A gripper has three sliding jaws that carry the customer's fingers; we need 1,200 a year, all alike. Datum: x from the gripper's axis with the jaw open, z from the jaw's underside. It travels 13 mm inward.

- Guide: T-slot in hard-anodised aluminium, foot room 36.6 x 15 mm, neck 20 mm, open at x = 64.
- Cover above at z = 26.45.
- Drive: a wedge hook 15 x 4.5 mm on an 8 mm web, slanted 41.9° from the axis, outer face at x = 19, z = 25.95. At assembly it drops in from the front with the jaw 8.5 mm farther out.
- Finger: two M8 screws 25 mm apart, 10 mm cross key and 8 mm dowel at x = 59.
- Switch target underneath: 14 mm long, its inner end set anywhere from x = 52.5 to 62, two 4.8 mm round edges at y = ±6.7, z = 4.2, moved by an M3 spindle. The spindle's 3.5 mm journal turns in the jaw behind the target, held by a 2 mm pin; an M3 screw clamps the target.

Load: 1,500 N on a 50 mm finger, 1,830 N axial from the hook. Greased, among chips.

Hook and guide both rub under load, so the jaw is 16MnCr5, milled from flat bar, case hardened, and ground where it slides or locates a finger.

The foot is 36.5 x 14.9 mm and does the guiding; the 19.7 mm neck runs clear. The jaw runs from x = 17 to 80, which leaves a finger face 43.5 mm long. When it is open, only what lies in the guide, up to x = 64, holds the foot against tilting: 44 mm of its shoulders under the slot's lips, and 35 mm of its underside, which the hook's slant cuts back to x = 29.4.

A slanted T-slot takes the hook behind two 5 mm claws. Their last 6 mm taper back by 2°, which keeps load off the thin tips when the jaw tilts. A notch 4 mm deep in the heel, with a chamfered mouth, lets the hook drop in at assembly.

The key groove is 4 mm deep, with the dowel's seat in its floor and a 4 mm hole through to drive the dowel out. A channel under the foot holds the switch target, with cross holes for a retaining pin and a clamping screw. Two shallow grooves hold grease.

The part in CadQuery (millimetres):

```python
"""Base jaw."""

from math import atan, cos, degrees, radians, sin, tan
import cadquery as cq

JAW_STROKE, PISTON_STROKE = 13, 14.5
RAMP = degrees(atan(JAW_STROKE / PISTON_STROKE))  # the hooks' slant from the axis
G18 = 9.73
TAP_DRILL = {3: 2.5, 4: 3.3, 5: 4.2, 8: 6.8, G18: 8.8}
CARBIDE_POINT, JIG_POINT, FLAT_POINT = 140, 118, 180  # the drills' point angles
EDGE = 0.5  # chamfer of outer edges and mouths
HEIGHT = 76
NECK_SLOT_W, FOOT_SLOT_W, FOOT_SLOT_H, LIP_T = 20, 36.6, 15, 11.5
SLOT_FLOOR = HEIGHT - LIP_T - FOOT_SLOT_H
BOSS_Z = 31
SPIGOT_TOP = 10.5
LANDING_Z = 4
DISC_Z = SPIGOT_TOP + PISTON_STROKE - LANDING_Z
CUP_Z = BOSS_Z - DISC_Z
STEM_SEAT_Z = CUP_Z - 3.5
STEM_L = 32.5
HEAD_H = 15.5
WEDGE_Z = DISC_Z + STEM_SEAT_Z
RAMP_TOP_R = 19  # where the ramps meet the head's top
HOOK_W, HOOK_T, WEB_W, CLAW_T = 15, 4.5, 8, 5  # the hooks' roots are square, as a disc cutter leaves them
HOOK_PLAY, HOOK_SIDE_PLAY = 0.05, 0.2  # on each face
HOOK_SLOT_W = HOOK_W + 2 * HOOK_SIDE_PLAY
TIP_RELIEF_L = 6  # the thin tips of hooks and claws are ground back, and stay free when a jaw tilts in its guide
CLAW_RELIEF_ANGLE = 2
GUIDE_PLAY, NECK_PLAY = 0.05, 0.15  # on each face; the foot guides, the neck runs clear
JAW_Z = SLOT_FLOOR + GUIDE_PLAY
NECK_W, FOOT_W, FOOT_H = NECK_SLOT_W - 2 * NECK_PLAY, FOOT_SLOT_W - 2 * GUIDE_PLAY, FOOT_SLOT_H - 2 * GUIDE_PLAY
COVER_GAP, PAD_SUNK = 0.3, 5  # how far the jaw's heel and its finger face lie under the body's face
JAW_H, PAD_H = HEIGHT - COVER_GAP - JAW_Z, HEIGHT - PAD_SUNK - JAW_Z
JAW_RISER, JAW_TIP, FOOT_BEVEL = 36.5, 80, 2.5
JAW_HEEL, HEEL_W, HEEL_MITRE = 17, 11, 30  # the claws' tips
GATE_X, GATE_R, GATE_DEPTH = 21, 2.5, 4  # the notch under the cover through which the hook drops onto the claws
JAW_RAMP_TOP = WEDGE_Z + STEM_L + HEAD_H - JAW_Z
KEYWAY_X, KEYWAY_W, KEYWAY_DEPTH = 59, 10, 4
FINGER_THREAD, FINGER_PITCH, FINGER_MOUTH = 8, 25, 9
FINGER_X = (KEYWAY_X - FINGER_PITCH / 2, KEYWAY_X + FINGER_PITCH / 2)
FINGER_THREAD_L = 11
DOWEL_D = 8
DOWEL_L = 12
DOWEL_OUT = 3
DRIFT_D = 4  # vents the dowel's seat and lets a punch drive the dowel out
END_THREAD, END_Y, END_Z, END_MOUTH = 3, 6.5, 10.5, 4
END_THREAD_L, END_DRILL_L = 5, 7
GREASE_Y, GREASE_W, GREASE_DEPTH, GREASE_TO = 10, 3, 0.8, 63
LOBE_D, LOBE_Y, LOBE_Z = 5, 6.7, 4.2
CHANNEL_FROM, CHANNEL_R, LOBE_L = 51, 2.5, 28
BLOCK_PLAY = 0.1
CLAMP_SCREW = 3
CLAMP_X = 65.5
SPINDLE_X = 51.5
JOURNAL_BORE_D = 3.6
JOURNAL_L = 8
JOURNAL_BORE_L = JAW_TIP - SPINDLE_X + JOURNAL_L + EDGE
ROLL_PIN_D = 2
SPINDLE_NECK_D = 2.2
ROLL_PIN_X = FINGER_X[0]  # driven on, the pin drops into the inner M8 hole and frees the spindle
ROLL_PIN_Z = LOBE_Z + SPINDLE_NECK_D / 2 + BLOCK_PLAY + ROLL_PIN_D / 2
ROLL_PIN_HOLE_L = FOOT_W / 2 - ROLL_PIN_D
DOWEL_TIGHT = 0.02
UP = (True, True, False)
OUTWARD = (False, True, False)


def facing(angle, out, across, z):
    """A place on the side, with its z pointing out along `angle` and its x along the gripper's axis."""
    side = cq.Plane(origin=(out, across, z), xDir=(0, 0, 1), normal=(1, 0, 0))
    return cq.Location((0, 0, 0), (0, 0, 1), angle) * cq.Location(side)


def ramp_plane(top):
    """Square to a hook's slant: x across the hook, y into the wedge from its ramp."""
    return cq.Plane(origin=(RAMP_TOP_R, 0, top), xDir=(0, 1, 0), normal=(-sin(radians(RAMP)), 0, cos(radians(RAMP))))


def relief_plane(top, depth, tip, lean=0):
    """Where the relief of a tip begins, `depth` under the ramp; the tip lies `tip` up the slant, and z runs toward it."""
    return cq.Plane(cq.Location(ramp_plane(top)) * cq.Location((0, depth, tip - TIP_RELIEF_L), (1, 0, 0), lean))


CLAW_FACE = HOOK_T + HOOK_PLAY
CLAW_TIP = (RAMP_TOP_R - JAW_HEEL - CLAW_FACE * cos(radians(RAMP))) / sin(radians(RAMP))
CLAW_RELIEF = relief_plane(JAW_RAMP_TOP, CLAW_FACE, CLAW_TIP, -CLAW_RELIEF_ANGLE)


def turned(profile):
    """A solid of revolution about z from its (radius, z) corners."""
    return cq.Workplane("XZ").polyline(profile).close().revolve(360, (0, 0), (0, 1)).val()


def point_length(d, point):
    return d / 2 * tan(radians(90 - point / 2))


def drilled(d, depth, mouth=None, thread=None, point=CARBIDE_POINT):
    """The room of a hole from z = 0 down, with the drill's point, a 90 degree mouth and a thread (size, length)."""
    top = thread[0] if thread else d
    mouth = mouth or top
    profile = [(0, 0), (mouth / 2, 0)]
    if mouth > top:
        profile += [(top / 2, (top - mouth) / 2)]
    if thread and thread[1] < depth:
        profile += [(top / 2, -thread[1]), (d / 2, -thread[1]), (d / 2, -depth)]
    else:
        profile += [(top / 2, -depth)]
    return turned(profile + [(0, -depth - point_length(d, point))])


def tapped(size, length, depth=None, mouth=None, point=CARBIDE_POINT):
    return drilled(TAP_DRILL[size], depth or length, mouth or size + EDGE, (size, length), point)


def heel_corners(width):
    """The corners of the mitred heel on one side, out to `width`."""
    mitre = (width - HEEL_W) / 2 * tan(radians(HEEL_MITRE))
    return [(JAW_HEEL, HEEL_W / 2), (JAW_HEEL + mitre, width / 2)]


def plan(corners):
    """A symmetric outline from its corners on one side, from heel to tip."""
    return cq.Workplane("XY").polyline([(x, -y) for x, y in corners] + corners[::-1]).close()


keyway_floor = PAD_H - KEYWAY_DEPTH

# Foot and neck
foot = (
    plan(heel_corners(FOOT_W) + [(JAW_TIP - FOOT_BEVEL, FOOT_W / 2), (JAW_TIP, NECK_W / 2)])
    .extrude(FOOT_H)
    .edges("|X")
    .chamfer(EDGE)
)
neck = plan(heel_corners(NECK_W) + [(JAW_TIP, NECK_W / 2)]).extrude(JAW_H)
jaw = foot.union(neck)

# Finger face with its keyway, dowel seat and two M8 threads; the edges from the keyway outward and the heel's are chamfered
jaw = (
    jaw.cut(cq.Workplane("XY", origin=(JAW_RISER, 0, PAD_H)).box(JAW_TIP, FOOT_W, JAW_H, centered=OUTWARD))
    .cut(cq.Workplane("XY", origin=(KEYWAY_X, 0, keyway_floor)).box(KEYWAY_W, FOOT_W, JAW_H, centered=UP))
)
jaw = jaw.edges(
    cq.selectors.BoxSelector((KEYWAY_X - KEYWAY_W, -FOOT_W, PAD_H - 0.01), (JAW_TIP + 1, FOOT_W, PAD_H + 0.01))
).chamfer(EDGE)
jaw = jaw.edges(
    cq.selectors.BoxSelector((GATE_X, -FOOT_W, JAW_H - 0.01), (JAW_TIP, FOOT_W, JAW_H + 0.01))
).chamfer(EDGE)
dowel_seat = drilled(DOWEL_D - DOWEL_TIGHT, DOWEL_L - DOWEL_OUT, DOWEL_D + EDGE, point=FLAT_POINT)
jaw = jaw.cut(dowel_seat.moved(cq.Location((KEYWAY_X, 0, keyway_floor))))
jaw = jaw.cut(cq.Workplane("XY", origin=(KEYWAY_X, 0, 0)).circle(DRIFT_D / 2).extrude(keyway_floor))
for x in FINGER_X:
    jaw = jaw.cut(tapped(FINGER_THREAD, FINGER_THREAD_L, PAD_H, FINGER_MOUTH).moved(cq.Location((x, 0, PAD_H))))

# Slanted T-slot for the wedge's hook
for width, height, y in (
    (HOOK_SLOT_W, HOOK_T + 2 * HOOK_PLAY, HOOK_T / 2),
    (WEB_W + 2 * HOOK_SIDE_PLAY, JAW_H, JAW_H / 2),
    (2 * FOOT_W, JAW_H, HOOK_T + HOOK_PLAY + CLAW_T + JAW_H / 2),
):
    jaw = jaw.cut(
        cq.Workplane(ramp_plane(JAW_RAMP_TOP)).center(0, y).rect(width, height).extrude(2 * JAW_H, both=True)
    )

# Relief of the claws' tips
jaw = jaw.cut(cq.Workplane(CLAW_RELIEF).center(0, -EDGE / 2).rect(HOOK_SLOT_W, EDGE).extrude(TIP_RELIEF_L + EDGE))

# Gate for the hook, with its lead-in
gate = (
    cq.Workplane("XY", origin=(GATE_X / 2, 0, JAW_H - GATE_DEPTH))
    .rect(GATE_X, HOOK_SLOT_W)
    .extrude(GATE_DEPTH)
    .edges("|Z")
    .fillet(GATE_R)
)
lead_in = (
    cq.Workplane("XY", origin=(GATE_X / 2, 0, JAW_H - EDGE))
    .rect(GATE_X + 2 * EDGE, HOOK_SLOT_W + 2 * EDGE)
    .extrude(2 * EDGE)
    .edges("|Z")
    .fillet(GATE_R + EDGE)
    .faces("<Z")
    .edges()
    .chamfer(EDGE)
)
jaw = jaw.cut(gate).cut(lead_in)

# Channel for a switching block, and holes for its spindle, the spindle's pin and the clamping screw
jaw = jaw.cut(
    cq.Workplane("XY", origin=(CHANNEL_FROM, 0, 0))
    .box(JAW_TIP, 2 * LOBE_Y, LOBE_Z + LOBE_D / 2, centered=OUTWARD)
    .edges("|Z")
    .fillet(CHANNEL_R)
)
for y in (-LOBE_Y, LOBE_Y):
    jaw = jaw.cut(drilled(LOBE_D, LOBE_L, LOBE_D + EDGE, point=JIG_POINT).moved(facing(0, JAW_TIP, y, LOBE_Z)))
for y in (-END_Y, END_Y):
    end_hole = tapped(END_THREAD, END_THREAD_L, END_DRILL_L, END_MOUTH, point=JIG_POINT)
    jaw = jaw.cut(end_hole.moved(facing(0, JAW_TIP, y, END_Z)))
journal_bore = drilled(JOURNAL_BORE_D, JOURNAL_BORE_L, point=JIG_POINT)
jaw = jaw.cut(journal_bore.moved(facing(0, JAW_TIP, LOBE_Y, LOBE_Z)))
roll_pin_hole = drilled(ROLL_PIN_D, ROLL_PIN_HOLE_L, ROLL_PIN_D + EDGE, point=JIG_POINT)
jaw = jaw.cut(roll_pin_hole.moved(facing(90, FOOT_W / 2, -ROLL_PIN_X, ROLL_PIN_Z)))
clamp_hole = tapped(CLAMP_SCREW, FOOT_W / 2 - LOBE_Y)
jaw = jaw.cut(clamp_hole.moved(facing(-90, FOOT_W / 2, CLAMP_X, LOBE_Z)))

# Grease grooves
jaw = jaw.cut(
    cq.Workplane("XY")
    .pushPoints([((JAW_HEEL + GREASE_TO) / 2, y) for y in (-GREASE_Y, GREASE_Y)])
    .slot2D(GREASE_TO - JAW_HEEL, GREASE_W)
    .extrude(GREASE_DEPTH)
)

result = jaw
```
